- Turning column of a welding robot. Datum: turning axis at foot level; x forward, y left, z up.
- Turning reducer below: flange 250, spigot 200 × 18, eight 13.5 holes on 228; seat z 132.
- Its motor, upright at x −111, y 46, face z 195: 100 square, pilot 95, four 9 holes on 115. Gears 186 and 60 across run in grease, z 154 to 169.
- Shoulder axis crosswise at x 160, z 430. Reducer from the right, seat y −50: flange 183, spigot 150 × 18, twelve 9 holes on 167. Motor from the left, face y −8: 130 square, pilot 110, four 9 holes on 145.
- Cables rise through a 60 tube on the turning axis, which runs in a 60 × 75 × 8 lip seal. They are tied to two upright 8 pins, at x −20, y −60 and x −70, y −13, and to one crosswise at x 30, z 238.
- Turning stop: a block under the rim at x 174, on two M6 screws and an 8 dowel. A 3 mm side plate, on four M4 screws at y −162, shuts the hand hole.
- Arm buffers at y −113, 164 and 185 from the shoulder axis, need landings.
- A 21 kg spool carrier stands near x −25, y 152.
- Peaks: 815 N m turning, 1,580 N m shoulder.
- 1,500 a year; spatter, dust.

Two drives at right angles, a grease chamber and a cable way in one stiff piece call for a hollow casting. I choose A356, sand cast, with three cores: gear chamber, cable hood and shoulder bore.

The column is a box of about 224 × 191 mm with 12 to 13 mm walls at z 250. With the cable openings taken off, its section modulus is about 500,000 mm³, so the shoulder's peak gives 1,580,000 / 500,000 ≈ 3 MPa. Stiffness and sound pouring set the wall; strength does not.

The round rim, 374 mm across, covers the reducer and the large gear. The shoulder becomes a ring, bored from both sides, with a scoop that makes room for the motor. A trough on the right guards the cables on their way to the arm. The front buffer lands on a ribbed boss, cored hollow so that it is no thicker than the wall that feeds it, and the rear one on a corbel.

Drive seats carry 3 mm of stock, the shoulder reducer's 4 mm. O-ring grooves at the spigots and pilots keep the grease in, together with the lip seal round the cable tube. The holes of the two upright tie pins open into the gear chamber, so these pins are set in retaining compound, which seals them. The turning reducer's M12 screw holes are drilled up to z 157.5, past the floor of the pinion's pocket at z 152, but stay clear of it: the two nearest lie 46 mm from the motor's axis and the pocket is 66 mm across, which leaves 46 − 33 − 6 = 7 mm of metal.

The groove at the turning motor's pilot is 99 mm across and 1.15 mm deep, for an O-ring 95 × 1.5. A groove for 2 mm cord, as at the other seats, would be 100.4 mm across and run out 0.2 mm past the middle of each side of the 100 mm flange; this one stays covered by 0.5 mm there.

The model, in build123d:

```python
"""Turret."""

import math
from collections import namedtuple
from functools import cache
from build123d import *

SHOULDER_X, SHOULDER_Z = 160, 430
STOCK = 3  # machining stock on castings
DRAFT = 1.5
LEAD = 0.5  # lead-in chamfer of seats and spigots
DOWEL_FIT = 0.02  # a dowel's hole is reamed this much under size to grip it in aluminium, or over size to slip on
PITCH = {3: 0.5, 4: 0.7, 5: 0.8, 6: 1, 8: 1.25, 10: 1.5, 12: 1.75, 16: 2}
Cord = namedtuple("Cord", "d deep wide")  # O-rings and their grooves
CORD, THIN_CORD = Cord(2, 1.55, 2.7), Cord(1.5, 1.15, 2)
WAYS = {"+X": (1, 0, 0), "-X": (-1, 0, 0), "+Y": (0, 1, 0), "-Y": (0, -1, 0), "+Z": (0, 0, 1), "-Z": (0, 0, -1)}


def facing(way, x=0, y=0, z=0):
    """The face at x, y, z that looks along way."""
    return Plane((x, y, z), x_dir=(0, 1, 0) if way[1] == "X" else (1, 0, 0), z_dir=WAYS[way])


def polar(r, angle, centre=(0, 0)):
    return centre[0] + r * math.cos(math.radians(angle)), centre[1] + r * math.sin(math.radians(angle))


def ring(pcd, count, start=0):
    return [polar(pcd / 2, start + 360 * k / count) for k in range(count)]


def oblong(u0, u1, v0, v1, r=0):
    return [(u0, v0, r), (u1, v0, r), (u1, v1, r), (u0, v1, r)]


def outline(corners):
    """A closed wire of lines and arcs through corners (u, v) or (u, v, radius)."""
    turns = []
    for k, (u, v, *radius) in enumerate(corners):
        here = Vector(u, v)
        back, on = [(Vector(*corners[i % len(corners)][:2]) - here).normalized() for i in (k - 1, k + 1)]
        r, half = sum(radius), math.acos(max(-1, back.dot(on))) / 2
        middle = here + (back + on).normalized() * (r / math.sin(half) - r) if r else None
        turns.append((here + back * (r / math.tan(half)), middle, here + on * (r / math.tan(half))))
    edges = []
    for (start, middle, end), following in zip(turns, turns[1:] + turns[:1]):
        if middle is not None:
            edges.append(Edge.make_three_point_arc(start, middle, end))
        if (following[0] - end).length > 1e-6:
            edges.append(Edge.make_line(end, following[0]))
    return Wire(edges)


def pad(plane, corners, height, mode=Mode.ADD):
    """Extrudes an outline from a plane."""
    extrude(plane * Face(outline(corners)), amount=height, dir=plane.z_dir, mode=mode)


def turn(profile, plane=Plane.XY, mode=Mode.ADD):
    """Revolves a profile of (radius, height) or (radius, height, fillet) about a plane's normal."""
    revolve(plane * (Plane.XZ * Face(outline(profile))), Axis(plane.origin, plane.z_dir), mode=mode)


def inset(corners, by, least=3):
    """A counter-clockwise outline, moved inward."""
    moved = []
    for k, (u, v, *radius) in enumerate(corners):
        here = Vector(u, v)
        come, go = (here - Vector(*corners[k - 1][:2])).normalized(), (Vector(*corners[(k + 1) % len(corners)][:2]) - here).normalized()
        here += Vector(-come.Y - go.Y, come.X + go.X) * (by / (1 + come.dot(go)))
        moved.append((here.X, here.Y, sum(radius) and max(sum(radius) - math.copysign(1, come.cross(go).Z) * by, least)))
    return moved


def drafted(plane, corners, height, edge=0, draft=DRAFT):
    """A block that stands on a plane, with drafted sides and a rounded top edge."""
    with BuildPart() as block:
        loft([plane * Face(outline(corners)), plane.offset(height) * Face(outline(inset(corners, abs(height) * math.tan(math.radians(draft)))))], ruled=True)
        if edge:
            fillet(block.faces().sort_by(Axis(plane.origin, plane.z_dir * height))[-1].edges(), edge)
    return block.part


def flowing(rows, section, count):
    """A smooth solid through rows of sizes, on curves that pass through the rows and never overshoot them."""
    steps = [b[0] - a[0] for a, b in zip(rows, rows[1:])]
    rates = [[(v - u) / h for u, v in zip(a, b)] for a, b, h in zip(rows, rows[1:], steps)]
    slopes = [rates[0], *([2 * p * q / (p + q) if p * q > 0 else 0 for p, q in zip(a, b)] for a, b in zip(rates, rates[1:])), rates[-1]]
    wires = []
    for i in range(count):
        s, k = i * sum(steps) / (count - 1), 0
        while k < len(steps) - 1 and s > steps[k]:
            s, k = s - steps[k], k + 1
        t, h = s / steps[k], steps[k]
        wires.append(section(*[(1 + 2 * t) * (1 - t) ** 2 * a + t * (1 - t) ** 2 * h * p + t * t * (3 - 2 * t) * b + t * t * (t - 1) * h * q
                               for a, b, p, q in zip(rows[k], rows[k + 1], slopes[k], slopes[k + 1])]))
    return Solid.make_loft(wires)


def tube(bore, outside, z0, z1):
    return [(bore / 2, z0), (outside / 2, z0), (outside / 2, z1), (bore / 2, z1)]


def flip(plane):
    return Plane(plane.origin, plane.x_dir, -plane.z_dir)


Flat = namedtuple("Flat", "plane corners over", defaults=(STOCK + 3,))
Seat = namedtuple("Seat", "plane d depth cored lead over points", defaults=(0, 0, 0, STOCK + 3, ((0, 0),)))
Holes = namedtuple("Holes", "plane points d depth kind", defaults=("drill",))
Slot = namedtuple("Slot", "plane points d depth")  # from one point to the other
Teeth = namedtuple("Teeth", "plane corners depth")  # what stands outside the corners is cleared
Bolting = namedtuple("Bolting", "plane points m length")  # the plane lies under the heads


def tapped(bolts, grip):
    return Holes(bolts.plane.offset(-grip), bolts.points, bolts.m, math.ceil(bolts.length - grip + 1.6 * PITCH[bolts.m]), "tap")


def gland(plane, d, cord=CORD):
    """The groove for an O-ring round a spigot."""
    return Seat(plane, d + 2 * cord.wide, cord.deep, d, over=0)


def pilot(holes):
    """Diameter and depth of the drill."""
    if holes.kind == "tap":
        return holes.d - PITCH[holes.d], holes.depth + 2 * PITCH[holes.d]
    return (round(holes.d - 0.2, 1), holes.depth + 0.6) if holes.kind == "ream" else (holes.d, holes.depth)


def grease_port(mouth, length):
    return [Holes(mouth, [(0, 0)], 8, length), Holes(mouth, [(0, 0)], 10, 14, "tap")]


def zero_hole(mouth):
    """One lies on each side of a joint; a gauge with two pins enters both at the angle where the encoder is set"""
    return Holes(mouth, [(0, 0)], 4, 4.5, "ream")


def machine(cuts):
    for cut in cuts:
        if isinstance(cut, Flat):
            pad(cut.plane, cut.corners, cut.over, Mode.SUBTRACT)
            continue
        if isinstance(cut, Teeth):
            rim = Wire.make_circle(max(math.hypot(u, v) for u, v, _ in cut.corners) + 1)
            extrude(cut.plane * Face(rim, [outline(cut.corners)]), amount=-cut.depth, dir=cut.plane.z_dir, mode=Mode.SUBTRACT)
            continue
        if isinstance(cut, Slot):
            with BuildSketch(cut.plane) as slot:
                SlotCenterPoint((Vector(cut.points[0]) + Vector(cut.points[1])) / 2, cut.points[1], cut.d)
            extrude(slot.sketch, amount=-cut.depth, dir=cut.plane.z_dir, mode=Mode.SUBTRACT)
            continue
        r = cut.d / 2
        if isinstance(cut, Seat):
            mouth = [(r, -cut.lead), (r + cut.lead, 0)] if cut.lead else [(r, cut.over)]
            profile = [(0, -cut.depth), (r, -cut.depth), *mouth, (0, mouth[-1][1])]
        elif cut.kind != "drill":
            core, floor = pilot(cut)[0] / 2, -pilot(cut)[1]
            profile = [(0, floor), (core, floor), (core, -cut.depth), (r, -cut.depth), (r, 1), (0, 1)]
        else:
            profile = tube(0, cut.d, -cut.depth, 1)
        tool = Solid.revolve(Plane.XZ * Face(outline(profile)), 360, Axis.Z)
        add([tool.moved(cut.plane.location * Pos(u, v)) for u, v in cut.points], mode=Mode.SUBTRACT)


RIM_R, RIM_Z, DECK_Z = 187, 146, 183
J1_SEAT_Z, J1_BOSS_R = 132, 128
J2_RING_Y, J2_MOTOR_Y = -82, -8
J2_AXIS = facing("+Y", SHOULDER_X, 0, SHOULDER_Z)
COLUMN = [(170, -55, 170, -70, 124, 104), (250, -54, 170, -70, 121, 102), (290, -52, 182, -70, 120, 88), (315, -20, 204, -70, 92, 66),
          (345, 40, 232, -73, 50, 46), (380, 62, 254, -78, 8, 24), (410, 66, 260, -79, -6, 14), (435, 68, 257, -78, -8, 12), (460, 76, 244, -76, -10, 12)]
TROUGH = oblong(-72, 57, -168, -50, 12)  # guards the cables on their way from J1 to the lower arm
TROUGH_FRONT_Z, TROUGH_REAR_Z = 268, 295
STOP_X, STOP_Z, STOP_R = 112, 252, 21  # J2 stop


def column_section(z, rear, front, right, left, corner):
    return Pos(0, 0, z) * outline([(rear, right, 12), (front, right, 12), (front, left, corner), (rear, left, 14)])


@cache
def turret_body():
    rim = Plane.XY.offset(RIM_Z)
    with BuildPart() as turret:
        turn([(0, J1_SEAT_Z - STOCK), (J1_BOSS_R, J1_SEAT_Z - STOCK), (J1_BOSS_R + 1, RIM_Z, 4), (RIM_R, RIM_Z), (RIM_R - 1, 172, 5),
              (173, 174, 4), (168, DECK_Z, 5), (0, DECK_Z)])
        add(flowing(COLUMN, column_section, 22))
        turn([(0, J2_RING_Y - STOCK), (104, J2_RING_Y - STOCK), (103, -48, 3), (97, -46, 2), (95, J2_MOTOR_Y + STOCK, 9), (0, J2_MOTOR_Y + STOCK)], J2_AXIS)
        turn([(0, J2_MOTOR_Y + STOCK), (93, J2_MOTOR_Y + STOCK), (93, 150), (0, 150)], J2_AXIS, Mode.SUBTRACT)  # scoop for the J2 motor
        with BuildPart():
            add(drafted(rim, TROUGH, TROUGH_REAR_Z - RIM_Z, 3))
            pad(facing("-Y", y=-40), [(-14, TROUGH_REAR_Z + 1), (20, TROUGH_FRONT_Z, 20), (80, TROUGH_FRONT_Z), (80, TROUGH_REAR_Z + 1)], 140, Mode.SUBTRACT)
        turn([(0, 60), (STOP_R + 1, 60), (STOP_R, 126, 3), (0, 126)], facing("-Y", STOP_X, 0, STOP_Z))
        pad(facing("+X", STOP_X - 7), [(-98, DECK_Z - 4), (-60, DECK_Z - 4), (-60, STOP_Z), (-92, STOP_Z)], 14)  # its rib
        add(drafted(rim, oblong(-58, 14, 110, 176, 8), POST_PAD_Z + STOCK - RIM_Z, 2))  # pad of the spool post
        add(drafted(rim.shift_origin((*J1_MOTOR_AT, RIM_Z)), oblong(-55, 62, -55, 55, 14), J1_MOTOR_Z + STOCK - RIM_Z, 2))  # J1 motor's pad
    return turret.part


POST_PAD_Z = 186
J1_MODULE, J1_PINION_TEETH, J1_GEAR_TEETH = 1.5, 38, 122
J1_MOTOR_ANGLE, J1_MOTOR_Z = 157.5, 195
J1_MOTOR_AT = polar(J1_MODULE * (J1_PINION_TEETH + J1_GEAR_TEETH) / 2, J1_MOTOR_ANGLE)
Servo = namedtuple("Servo", "watts torque top_rpm frame pilot pcd m flange stator brake encoder shaft reach key grams sockets seal", defaults=((),))
SERVO_1 = Servo(1000, 3.2, 5000, 100, 95, 115, 8, 10, 70, 32, 26, 22, 40, 6, 5400, (90, 90), (35, 7))
SERVO_2 = Servo(1200, 5.7, 5000, 130, 110, 145, 8, 12, 96, 26, 28, 22, 50, 6, 7600, (180, -90), (35, 7))


def servo_bolts(servo, face, length):
    return Bolting(flip(face).offset(servo.flange), ring(servo.pcd, 4, 45), servo.m, length)


Reducer = namedtuple("Reducer", "od flange body depth height output bore pcd count m out_pcd out_count out_m ratio grams")
CYCLO_1 = Reducer(250, 26, 200, 18, 54, 160, 76, 228, 8, 12, 126, 9, 12, 36.75, 19500)
CYCLO_2 = Reducer(183, 22, 150, 18, 48, 118, 34, 167, 12, 8, 92, 12, 10, 121, 8900)


def case_bolts(unit, seat, length, over=0):
    return Bolting(seat.offset(unit.flange + over), ring(unit.pcd, unit.count), unit.m, length)


J1_SEAT = facing("-Z", z=J1_SEAT_Z)
J1_CASE_BOLTS = case_bolts(CYCLO_1, J1_SEAT, 45)
STOP_RADIUS = 174
J1_ZERO = Rot(0, 0, 75)
J1_MOTOR = facing("-Z", *J1_MOTOR_AT, J1_MOTOR_Z)
J1_MOTOR_BOLTS = servo_bolts(SERVO_1, J1_MOTOR, 25)
J1_GEAR_Z = 154
J2_SEAT, J2_MOTOR = facing("-Y", SHOULDER_X, -50, SHOULDER_Z), facing("-Y", SHOULDER_X, J2_MOTOR_Y, SHOULDER_Z)
J2_CASE_BOLTS, J2_MOTOR_BOLTS = case_bolts(CYCLO_2, J2_SEAT, 35), servo_bolts(SERVO_2, J2_MOTOR, 25)
J1_BLOCK = facing("-Z", STOP_RADIUS, 0, RIM_Z + 1)
J1_BLOCK_BOLTS, STOP_DOWEL_D = Bolting(J1_BLOCK.offset(4), [(0, -11), (0, 11)], 6, 16), 8  # the hardened dowel takes the blow
SIDE_FACE, SIDE_T = facing("-Y", -8, -162, 232), 3
SIDE_BOLTS = Bolting(SIDE_FACE.offset(SIDE_T), [(-44, -40), (44, -40), (44, 22), (-44, 52)], 4, 10)
TIE_BAR, TIE_POSTS = facing("-Y", 30, -162, 238), [facing("+Z", -20, -60, 171), facing("+Z", -70, -13, 171)]
TIE_HOLE = 8.02
POST_X, FOOT_SHEET = -25, 8
POST_BOLTS = Bolting(facing("+Z", z=POST_PAD_Z + FOOT_SHEET), [(POST_X - 18, 152), (POST_X + 22, 152)], 10, 25)
TURRET_CUTS = [Seat(J1_SEAT, 264, cored=180), Seat(J1_SEAT, CYCLO_1.body + 0.12, 19, 180, LEAD), gland(J1_SEAT, CYCLO_1.body), Seat(J1_SEAT.offset(-19), 192, 20, 56, over=0), tapped(J1_CASE_BOLTS, CYCLO_1.flange),
               Seat(facing("-Z", z=171), 75, 8, 50, LEAD), Seat(facing("-Z", z=179), 64, 6, 50, over=0), *[Holes(flip(post), [(0, 0)], TIE_HOLE, 15, "ream") for post in TIE_POSTS],
               Flat(J1_BLOCK, oblong(-10, 22, -30, 30, 6), 2), tapped(J1_BLOCK_BOLTS, 4), Holes(J1_BLOCK, [(0, 0)], STOP_DOWEL_D - DOWEL_FIT, 16, "ream"),
               Flat(flip(J1_MOTOR), oblong(-66, 52, -66, 66, 10.5), STOCK + 1), Seat(flip(J1_MOTOR), SERVO_1.pilot, 4, 0, LEAD), gland(flip(J1_MOTOR), SERVO_1.pilot, THIN_CORD),  # the motor's flange covers the groove of a thin O-ring only
               Seat(flip(J1_MOTOR).offset(-4), 66, J1_MOTOR_Z - J1_GEAR_Z - 2, over=0), tapped(J1_MOTOR_BOLTS, SERVO_1.flange),
               Flat(facing("+Z", z=POST_PAD_Z), oblong(-72, 28, 133, 190, 10.5), STOCK + 1), tapped(POST_BOLTS, FOOT_SHEET),
               Seat(J2_SEAT.offset(32), 216, cored=172), Seat(J2_SEAT, 186, cored=138, over=32), Seat(J2_SEAT, CYCLO_2.body, 22, 98, LEAD), gland(J2_SEAT, CYCLO_2.body), tapped(J2_CASE_BOLTS, CYCLO_2.flange),
               Flat(SIDE_FACE, oblong(-75, 75, -48.5, 76, 11)), tapped(SIDE_BOLTS, SIDE_T), Holes(TIE_BAR, [(0, 0)], TIE_HOLE, 17, "ream"),
               Seat(flip(J2_MOTOR), 184, cored=98), Seat(flip(J2_MOTOR), SERVO_2.pilot, 21, 98, LEAD), gland(flip(J2_MOTOR), SERVO_2.pilot), tapped(J2_MOTOR_BOLTS, SERVO_2.flange)]
J1_PORTS = [Plane(Rot(0, 0, angle) * facing("+X", RIM_R, 0, 160).location) for angle in (112.5, -112.5)]
J2_PORT = Plane(J2_AXIS.location * Rot(0, 0, -165) * facing("+X", 96, 0, -20).location)
TURRET_PORTS = [cut for mouth, length in ((J1_PORTS[0], 93), (J1_PORTS[1], 93), (J2_PORT, 43)) for cut in grease_port(mouth, length)]
TURRET_ZEROS = [zero_hole(Plane(J1_ZERO * facing("+X", RIM_R - 0.5, 0, 158).location)), zero_hole(facing("-X", SHOULDER_X - 103.5, -72, SHOULDER_Z))]
HOOD = [(DECK_Z + 1, -43, 157, -59, 111, 92), (250, -42, 157, -58, 108, 90), (282, -38, 165, -57.5, 106, 80), (304, -8, 180, -57, 86, 64), (324, 36, 196, -56, 56, 46)]


@cache
def turret_rooms():
    with BuildPart() as gears:
        turn([(0, 105), (94, 105), (92, 167, 5), (27, 167), (26, DECK_Z + 1), (0, DECK_Z + 1)])
    with BuildPart() as hood:
        loft([Face(column_section(*row)) for row in HOOD], ruled=True)
        pad(Plane.XY.offset(DECK_Z + 0.5), oblong(-58, 45, -150, -40, 8), 175)  # trough
        pad(facing("-Y", y=-92), [(-60, 245), (-18, 285, 4), (-18, 340), (-60, 340)], 60, Mode.SUBTRACT)  # the rear buffer lands on this corbel
        pad(facing("-Y", y=-140), oblong(-42, 22, 198, 258, 10), 50)  # hand hole behind the side plate
        pad(Plane.XY.offset(200), oblong(-90, 20, -56, -2, 10), 150)  # slot for the motors' leads
        turn([(0, 56), (12, 56), (10, 114, 6), (0, 114)], facing("-Y", STOP_X, 0, STOP_Z))  # the J2 stop is hollow, and as thin as the wall that feeds it
    with BuildPart() as shoulder:
        turn([(0, -110), (89, -110), (88, -54, 3), (71, -54), (70, -32, 3), (50, -32), (50, 25), (0, 25)], J2_AXIS)
    return [gears.part, hood.part, shoulder.part]


with BuildPart() as turret:
    add(turret_body())
    for room in turret_rooms():
        add(room, mode=Mode.SUBTRACT)
    machine(TURRET_CUTS + TURRET_PORTS + TURRET_ZEROS)

result = turret.part
```
